Under the deck plate of a sack gripper, two bars carry the hangers for its moving combs and keep the plate stiff.

Requirements for one bar, measured from its middle:
- The deck above is 12 mm thick and 520 mm long in the bar's direction. The bar must stiffen it to its edges, within 600 mm.
- The hangers' tops lie 45 mm below the deck. Screws of M8 come down through the deck at ±145 and ±185 mm and end in the hangers.
- Each end takes a cover with four M5 screws on a 32 mm square.
- Each hanger pulls down with up to 1,000 N when a comb jams.
- The gripper counts against the robot's payload, so mass matters: 2.5 kg at most.
- Dusty air, no washing.
- 400 a year.

A spacer 45 mm high that is straight, light and cheap is a stock item: 45 × 45 slotted aluminium profile in 6063-T6. It needs only sawing, drilling and tapping, and no paint.

I cut it to 550 mm, so it supports the deck over its full length and stands out 15 mm at each end. Four 9 mm holes go right through from top to bottom. The M8 screws then clamp deck, bar and hanger together, and the bar itself needs no thread for them. The holes run through the profile's solid core, between the side slots, which leaves 5.5 mm of metal on each side. The ends have four M5 threads each, 14 mm deep, near the corners where the section is full.

Bending is slight: 1,000 N at 165 mm is 165 N m, or about 16 MPa. One bar weighs about 1.9 kg.

The part in CadQuery (millimetres):

```python
"""Beam. Its length runs along Z, from its middle, and its top, under the deck, faces +Y."""

import cadquery as cq

PITCH = {5: 0.8}
CORE_HOLE = {5: 4.2}
CLEAR = {8: 9}

BEAM = 45
BEAM_LENGTH = 550
BEAM_HOLES = [(x * 16, y * 16) for x in (-1, 1) for y in (-1, 1)]
COMB_Y = 165
HANGER_SCREWS = (-20, 20)


def beam_section():
    """A 45 x 45 profile with a T-slot of 10 in each side."""
    h = BEAM / 2
    side = [(h, -h + 1.5), (h, -5), (h - 4, -5), (h - 4, -10), (h - 7, -10), (h - 12.5, -4.5), (h - 12.5, 4.5), (h - 7, 10), (h - 4, 10), (h - 4, 5), (h, 5),
            (h, h - 1.5)]
    return [p for k in range(4) for p in [((x, y), (-y, x), (-x, -y), (y, -x))[k] for x, y in side]]


def tapped_hole(d, depth):
    """A tapped hole that runs up from the origin, with its core hole and drill point."""
    r, core = d / 2, CORE_HOLE[d] / 2
    deep = depth + 3 * PITCH[d]
    return (
        cq.Workplane("XZ")
        .polyline([(0, 0), (r, 0), (r, depth), (core, depth), (core, deep), (0, deep + 0.6 * core)])
        .close()
        .revolve(360, (0, 0), (0, 1))
        .val()
    )


BEAM_SCREWS = [side * COMB_Y + x for side in (-1, 1) for x in HANGER_SCREWS]

screw_holes = (
    cq.Workplane("XZ", origin=(0, BEAM / 2, 0))
    .pushPoints([(0, z) for z in BEAM_SCREWS])
    .circle(CLEAR[8] / 2)
    .extrude(BEAM + 1)
)

tap = tapped_hole(5, 14)
end_holes = (
    cq.Workplane("XY", origin=(0, 0, -BEAM_LENGTH / 2))
    .pushPoints(BEAM_HOLES)
    .eachpoint(lambda loc: tap.moved(loc), useLocalCoordinates=False)
)

beam = (
    cq.Workplane("XY")
    .polyline(beam_section())
    .close()
    .extrude(BEAM_LENGTH / 2, both=True)
    .cut(screw_holes)
    .cut(end_holes)
    .cut(end_holes.mirror("XY"))
)

result = beam
```
